- Keeps the inner rings of two 15 x 28 x 7 bearings 3.8 mm apart on a turning 15 mm shaft.
- Datum: the first bearing's inner face, z = 0. The inner rings are 19.2 mm across.
- From z = 0 to 1.5 a fixed housing shoulder surrounds it, with a 24 mm bore. On that lies a fixed shim with a 23 mm bore, then spring washers with the same bore.
- It is laid in before the shaft, which later enters from the second bearing's side and must find it centred.
- An M5 screw clamps rings and spacer with up to 5 kN. Speed 3,300 rpm.
- Damp air is possible.
- Needed: 1,000 a year.

Two jobs meet here: hold the rings at a true distance, and wait in the right place for the shaft.

The hub has a 15.1 mm bore and is 18.5 mm outside, so it touches only the inner rings. At its chamfered end 75 mm² carries 5 kN at 66 MPa.

For the second job a thin rim, 23.6 mm across, stands in the shoulder's 24 mm bore with 0.2 mm all round. That centres the spacer well enough for the shaft to enter, helped by a 0.3 mm chamfer on the side it comes from. The rim lies from 0.3 to 1.2 mm above the datum. It clears the outer ring below and the shim above by 0.3 mm each, and the shim's smaller bore keeps the spacer from falling out.

I turn it from 303 stainless bar, which cuts cleanly and resists damp. The second end is faced to the 3.8 mm width, since that sets the bearings' preload.

The model, in CadQuery:

```python
"""Bearing spacer."""

import cadquery as cq

LEAD_IN = 0.3
BEARING_BORE = 15
COLLAR_D = 18.5
RING_PLAY = 0.1
SHOULDER_T, SHIM_T = 1.5, 0.3
WAVE_T = 0.3
WAVE_H = 1.4
WAVE_WASHERS = 3  # nested, so each one after the first adds only its thickness
SPACER_T = SHOULDER_T + SHIM_T + WAVE_H + (WAVE_WASHERS - 1) * WAVE_T
SPACER_RIM_D, SPACER_RIM_Z, SPACER_RIM_T = 23.6, 0.3, 0.9  # the rim centres it in the shoulder until the shaft comes

bore, hub, rim, rim_top = (BEARING_BORE + RING_PLAY) / 2, COLLAR_D / 2, SPACER_RIM_D / 2, SPACER_RIM_Z + SPACER_RIM_T

# A turned outline in the XZ plane from corners (r, z)
spacer = (
    cq.Workplane("XZ")
    .polyline([
        (bore, 0), (hub, 0), (hub, SPACER_RIM_Z), (rim, SPACER_RIM_Z), (rim, rim_top), (hub, rim_top), (hub, SPACER_T),
        (bore + LEAD_IN, SPACER_T), (bore, SPACER_T - LEAD_IN),
    ])
    .close()
    .revolve(360, (0, 0, 0), (0, 1, 0))
)

result = spacer
```
